An exchangeable encoder needs a frame that holds its spindle and circuit board and centres them on the motor. Datum is the motor's encoder seat; positions count rearward.

The motor offers a 36 mm bore, three M3 threads on a 57 mm circle (one at the top) and a 5 mm hole for a sensor lead, 28.5 mm below the axis. A coupling 14 mm across turns in the middle, from -3.6 to 4.9 mm.

The spindle runs in two bearings, 16 mm outside and 5 wide, at 6 to 11 and 15 to 20 mm. A spring between them pushes their outer rings apart. Behind, a 16 mm table starts at 22.5 mm and carries a 30 mm glass disc. The board is 50 mm across, lies at 27.5 mm and takes three M2.5 screws on a 42 mm circle, one at the top. A cover with a 67.5 mm mouth fits round the frame.

Temperatures reach 110 °C; loads are slight. Annual need 20,000.

What matters is that bearings, pilot and board keep their places at 110 °C. A380 does that, and die casting gives plate, hub and posts together.

The pilot is turned to 35.98 mm and stands 4 mm forward. The plate behind it is 3 mm thick and 67.4 mm across, just inside the cover's mouth. An 18 mm opening clears the coupling.

Both bearings share one bore of 16.02 mm, turned in a single pass, so their seats are in line. The 0.02 mm is for adhesive: the spring sets the rings while it cures. Each ring can still sit up to 0.01 mm off centre. A lip 2 mm thick stops the rear bearing, and its 13.5 mm bore lets the spindle through. The hub ends at 22 mm, half a millimetre before the turning table.

Three posts, 5.5 mm across at the top, rise outside the glass disc. Their ends are milled to 27.5 mm, so the board lies at a set distance from the disc.

The model, in CadQuery:

```python
"""Encoder carrier."""

import math
import cadquery as cq

STOCK = 0.4
CAST_R = 0.8
LEAD_IN = 0.5
TAP_DRILL = {2.5: 2.05, 3: 2.5, 4: 3.3, 5: 4.2, 6: 5, 8: 6.8}
PITCH = {2.5: 0.45, 3: 0.5, 4: 0.7, 5: 0.8, 6: 1, 8: 1.25}
BOND_GAP = 0.02  # on the diameter of a bonded seat
SMALL_BEARING = (8, 10.6, 16, 5)  # 688
PILOT_D = 36
CARRIER_PCD = 57
LEAD_HOLE_D = 5
CARRIER_D, CARRIER_T, PILOT_L, M3_CLEAR = 67.5, 3, 4, 3.4  # the pilot centres the encoder before its tongue meets the coupling
SMALL_BEARING_AT, CARRIER_HUB_D, CARRIER_LIP_D, CARRIER_LIP_T, COUPLING_ROOM_D = 6, 22, 13.5, 2, 18
SPACER = (8.1, 10, 4)
POST_PCD, POST_D, POST_THREAD = 42, 5.5, 5.5
ENCODER_BOARD_AT = 27.5


def slope(degrees):
    return math.tan(math.radians(degrees))


def turned(point, degrees):
    c, s = math.cos(math.radians(degrees)), math.sin(math.radians(degrees))
    return (point[0] * c - point[1] * s, point[0] * s + point[1] * c)


def around(points, count=4):
    return [turned(p, 360 * k / count) for k in range(count) for p in points]


def drill_depth(size, thread):
    """A blind hole goes three pitches past its thread."""
    return thread + 3 * PITCH[size]


CARRIER_HOLES, POSTS = around([(0, CARRIER_PCD / 2)], 3), around([(0, POST_PCD / 2)], 3)
LEAD_HOLE = (0, -CARRIER_PCD / 2)

SPACER_AT = SMALL_BEARING_AT + SMALL_BEARING[3]
SMALL_BEARINGS_AT = (SMALL_BEARING_AT, SPACER_AT + SPACER[2])
CARRIER_LIP_AT = SMALL_BEARINGS_AT[1] + SMALL_BEARING[3]
CARRIER_HUB_TO, CARRIER_SEAT_AT = CARRIER_LIP_AT + CARRIER_LIP_T, SMALL_BEARING_AT - LEAD_IN

CARRIER_PILOT_R, CARRIER_RIM_R = (PILOT_D - 0.02) / 2, (CARRIER_D - 0.1) / 2
CARRIER_SEAT_R = (SMALL_BEARING[2] + BOND_GAP) / 2  # the spring pushes the outer rings apart while their bond sets

pilot, hub, room, lip = PILOT_D / 2, CARRIER_HUB_D / 2, COUPLING_ROOM_D / 2, CARRIER_LIP_D / 2
pilot_corner, hub_corner = (pilot - 3, 0), (hub + 0.7, CARRIER_T)

bore = [
    (lip, CARRIER_HUB_TO),
    (lip, CARRIER_LIP_AT),
    (CARRIER_SEAT_R, CARRIER_LIP_AT),
    (CARRIER_SEAT_R, CARRIER_SEAT_AT + 0.3),
    (CARRIER_SEAT_R + 0.3, CARRIER_SEAT_AT),
    (room - 0.5, CARRIER_SEAT_AT),
]
front = [
    (room, 0),
    pilot_corner,
    (pilot - 2.5, -PILOT_L),
    (CARRIER_PILOT_R - LEAD_IN, -PILOT_L),
    (CARRIER_PILOT_R, LEAD_IN - PILOT_L),
    (CARRIER_PILOT_R, 0),
    (CARRIER_RIM_R, 0),
]
back = [(CARRIER_RIM_R, CARRIER_T), hub_corner, (hub, CARRIER_HUB_TO)]

profile = (
    cq.Sketch()
    .polygon([*bore, *front, *back, bore[0]])
    .vertices(cq.selectors.NearestToPointSelector((*pilot_corner, 0)))
    .fillet(CAST_R)
    .reset()
    .vertices(cq.selectors.NearestToPointSelector((*hub_corner, 0)))
    .fillet(1.5)
    .reset()
)
carrier = cq.Workplane("XZ").placeSketch(profile).revolve(360, (0, 0, 0), (0, 1, 0))

# posts, drafted from the cast height
height = ENCODER_BOARD_AT + STOCK - CARRIER_T
posts = (
    cq.Workplane("XY", origin=(0, 0, CARRIER_T))
    .pushPoints(POSTS)
    .circle(POST_D / 2 + height * slope(1.2))
    .extrude(ENCODER_BOARD_AT - CARRIER_T, taper=1.2)
)
carrier = carrier.union(posts)
carrier = (
    carrier.edges()
    .filter(lambda e: abs(e.Center().z - CARRIER_T) < 0.001 and math.hypot(e.Center().x, e.Center().y) > POST_PCD / 2 - POST_D)
    .fillet(CAST_R)
)

# screw holes and lead hole
carrier = carrier.cut(cq.Workplane("XY").pushPoints(CARRIER_HOLES).circle(M3_CLEAR / 2).extrude(CARRIER_T))
carrier = carrier.cut(cq.Workplane("XY").center(*LEAD_HOLE).circle(LEAD_HOLE_D / 2).extrude(CARRIER_T))

# blind tapped holes in the posts
post_tops = cq.Workplane("XY", origin=(0, 0, ENCODER_BOARD_AT)).pushPoints(POSTS)
carrier = carrier.cut(post_tops.circle(2.5 / 2).extrude(-POST_THREAD))
post_tops = cq.Workplane("XY", origin=(0, 0, ENCODER_BOARD_AT)).pushPoints(POSTS)
carrier = carrier.cut(post_tops.circle(TAP_DRILL[2.5] / 2).extrude(-drill_depth(2.5, POST_THREAD)))

result = carrier
```
